We need the lower port member of the engine bearer in a small target airplane, 1,000 a year. It joins two flat steel plates that both stand square to the fuselage. Coordinates are x to port, y aft, z up, in mm. Its axis starts on the front face of the keel gusset at (19, 129, -322) and ends on the rear face of the engine mount plate at (52, -366, -130).

Two 8 mm lattice tubes land on its side, at y = 121 and y = -118. Their ends are already cut for a 10 mm round member.

On a hard landing the engine's inertia presses about 1.1 kN along it. If only one wheel touches, the bay twists and the lattice tube at mid-length bends it as well. I can't put a safe figure on that, so give me the best bending strength for little weight. It lives outdoors.

The two points lie 532 mm apart, and the neighbours fix the outside at 10 mm. That leaves the wall and the ends.

Compression is easy. With a 2 mm wall, and taken as pinned over the full length, the tube buckles at about 3.1 kN, against 1.1. Bending at mid-length decides. A 1 mm wall has a section modulus of 58 mm³ and a 2 mm wall 85. A solid bar would reach 98, only 15% more for 56% more metal. So the wall is 2 mm.

S355 tube welds without preheating at this thickness. It is sawn to length, with no tool to pay for. Both plates stand square to y and the tube meets them at 21.5 degrees from square, so each end is a plain mitre that lies flat on its plate and can be welded all round. After welding it is painted with the frame.

The model, in CadQuery:

```python
"""Lower nose tube left, in its own coordinates: the origin is where its axis meets the keel gusset, at (19, 129, -322) in the fuselage, and z runs along the tube to the mount plate."""

import math
import cadquery as cq

LANDING_WALL = 2
CROSS = 10  # tube diameters
MOUNT_Y = -366  # stations
NOSE_LOW = (52, -130)  # x, z of the tubes' feet on the mount plate
GUSSET_Y = 129
GUSSET_FOOT = (19, -322)

across = math.dist(GUSSET_FOOT, NOSE_LOW)
along = GUSSET_Y - MOUNT_Y
length = math.hypot(across, along)
rise = CROSS * across / along  # of the mitres, over one tube diameter in x

tube = (
    cq.Workplane("XY")
    .workplane(offset=-CROSS)
    .circle(CROSS / 2)
    .circle(CROSS / 2 - LANDING_WALL)
    .extrude(length + 2 * CROSS)
)

# mitred to the plates that it meets
between_plates = (
    cq.Workplane("XZ")
    .polyline([(-CROSS, -rise), (CROSS, rise), (CROSS, length + rise), (-CROSS, length - rise)])
    .close()
    .extrude(CROSS, both=True)
)

result = tube.intersect(between_plates)
```
